The housing of a ceiling-hung picking robot has a service window in one flat side. This panel closes it and carries two fittings. Seen from inside, x runs right from the housing's middle and z up from its lower edge, in mm.

- Cover the flat side, x −86 to 151 and z 0 to 75, to within 1 mm of its ends.
- Window: x −62 to 0, z 20 to 56.
- M3 threads in the housing at x −45.5 and 130.5, each at z 10.5 and 68.
- A push button and a hose fitting, both with M12 × 1 threads and 15 mm nuts, which must sit inside the window.
- A robot arm swings up past the left end. At its highest it fills the panel's plane below a line from (−58, 6.5) to (−81.5, 18.5).
- Loads: a thumb on the button, a tug on the hose. Dry room.
- 230 V wiring runs inside. The housing is earthed and its M3 threads are bare metal; the panel must be earthed through its screws.
- 120 a year.

A flat cover with holes needs no tool, so I laser-cut it from 1.52 mm aluminium sheet and anodise it black. The anodised layer insulates, so a 6 mm land round each screw hole is masked on the outer face: there the screw heads touch bare metal and earth the panel.

It runs from x = −85.5 to 151 at the full 75 mm height. The lower left corner is cut away for the arm: 6 mm up at x = −55, then sloping to 20.5 mm at x = −83. That leaves about 1 mm above the arm at its highest.

Both fittings sit at z = 32, at x = −46 and −16, in 12.3 mm holes. A 15 mm nut is 17.3 mm over its corners, so it stays 3.3 mm clear of the window's lower edge, and the two nuts are well apart.

Four 3.4 mm holes take the M3 screws. With two of them near the top edge, a tug on the hose can't lift it.

CAD program (CadQuery, mm):

```python
"""Rear panel, drawn flat as seen from inside: x is the brief's x, y is its z, and z = 0 is the outer face, with the thickness running inward."""

import math
import cadquery as cq

CLEAR = {3: 3.4, 4: 4.5, 5: 5.5, 8: 9}
BASE_H = 75
BLOCK_X = 151
RELIEF_H = 19.5
PANEL_T, PANEL_START = 1.52, -85.5
PANEL_NOTCH = ((-55, 0), (-55, 6), (-83, RELIEF_H + 1))  # clears the raised arm
PANEL_SCREWS = ((130.5, 10.5), (-45.5, 10.5))
REAR_SCREWS = PANEL_SCREWS + ((130.5, 68), (-45.5, 68))
BUTTON, AIR_INLET = (-46, 32), (-16, 32)  # on the rear panel
FITTING_HOLE = 12.3


def at_notch(edge):
    center = edge.Center()
    return any(math.dist((center.x, center.y), point) < 0.01 for point in PANEL_NOTCH)


outline = [(BLOCK_X, 0), (BLOCK_X, BASE_H), (PANEL_START, BASE_H), (PANEL_START, PANEL_NOTCH[-1][1]), *PANEL_NOTCH[::-1]]

panel = (
    cq.Workplane("XY")
    .polyline(outline)
    .close()
    .extrude(PANEL_T)
    .edges("|Z")
    .filter(at_notch)
    .fillet(2)
    .faces(">Z")
    .workplane(origin=(0, 0, PANEL_T))
    .pushPoints(REAR_SCREWS)
    .hole(CLEAR[3])
    .faces(">Z")
    .workplane(origin=(0, 0, PANEL_T))
    .pushPoints([BUTTON, AIR_INLET])
    .hole(FITTING_HOLE)
)

result = panel
```
